- Job: a corner upright in a drone's battery box. It links the floor to the roof, and the flight frame stands on top.
- Datum: the upright's axis, at its foot.
- Foot: on a flat beam. An M8 screw comes up through it and reaches 18.8 mm above the datum.
- Head: under the roof sheet, 287.6 mm up. An M8 stud reaches 16.8 mm down from there.
- End fittings, all M5 and on the axis line: lid supports at heights 33.8 and 233.8, on the side facing the box's nearer end. Rear uprights also hold a plug panel at 68.8 and 198.8; front ones hold a clamp seat at 68.8.
- Room: sliding batteries pass 14 mm from the axis on one side, and up to a height of 30 mm the rim of their tray stands 11.5 mm from it. The roof's flat ends 17 mm from it on the other.
- Load: 0.7 kN pull in flight, 0.9 kN push at touchdown.
- Quantity: 120 a year.

The forces are small: 0.9 kN on the 176 mm² beside an M5 cross thread is about 5 MPa. The threads set the section. A 16 mm square bar leaves 4 mm of metal around an M8 and stays 6 mm clear of the batteries and 3.5 mm clear of their tray.

Square 6061 bar needs only sawing to 287.6 mm, drilling and tapping. Its flat faces seat the end fittings without milling.

Each end has an M8 thread 23 mm deep, so neither the screw nor the stud bottoms. The lowest cross hole, at 33.8 mm, still clears the drill's point at the end of the M8 hole by about 2.5 mm.

The four M5 threads go right through. One post therefore serves front and rear, left and right, though it has a top and a bottom because the heights are not symmetrical. Front posts leave the thread at 198.8 mm unused.

The model, in build123d:

```python
"""Load post."""

from build123d import *

PITCH = {3: 0.5, 4: 0.7, 5: 0.8, 6: 1, 8: 1.25, 16: 1.5, 22: 1.5}
BOX_H = 310
BOX_Z = 206
SLEEVE_T = 1.2
BOX_TOP = BOX_Z + BOX_H
LID_STUD_Z = 100
POST_W = 16
BEAM_H = 20
BEAM_Z = BOX_Z + SLEEVE_T
TRAY_Z = BEAM_Z + BEAM_H
POST_L = BOX_TOP - SLEEVE_T - TRAY_Z
BOX_MIDDLE = BOX_Z + BOX_H / 2
PANEL_SCREW_Z = 65
UP = (Align.CENTER, Align.CENTER, Align.MIN)
DOWN = (Align.CENTER, Align.CENTER, Align.MAX)


def facing(at, way):
    """A place whose Z points the given way."""
    return Location(Plane(at, z_dir=way))


def drilled(d, depth):
    Cylinder(d / 2, depth, align=DOWN, mode=Mode.SUBTRACT)


def tapped(d, depth):
    """A blind thread, drilled three pitches deeper."""
    drilled(d, depth)
    drilled(round(d - PITCH[d] + 0.01, 1), depth + 3 * PITCH[d])


POST_THREADS_Z = [BOX_MIDDLE + s * z - TRAY_Z for z in (LID_STUD_Z, PANEL_SCREW_Z) for s in (-1, 1)]
POST_TAP_DEPTH = 23

with BuildPart() as post:
    Box(POST_W, POST_W, POST_L, align=UP)
    with Locations(facing((0, 0, 0), (0, 0, -1)), facing((0, 0, POST_L), (0, 0, 1))):
        tapped(8, POST_TAP_DEPTH)
    with Locations(*(facing((0, 0, z), (0, 1, 0)) for z in POST_THREADS_Z)):
        Hole(2.5)

result = post.part
```
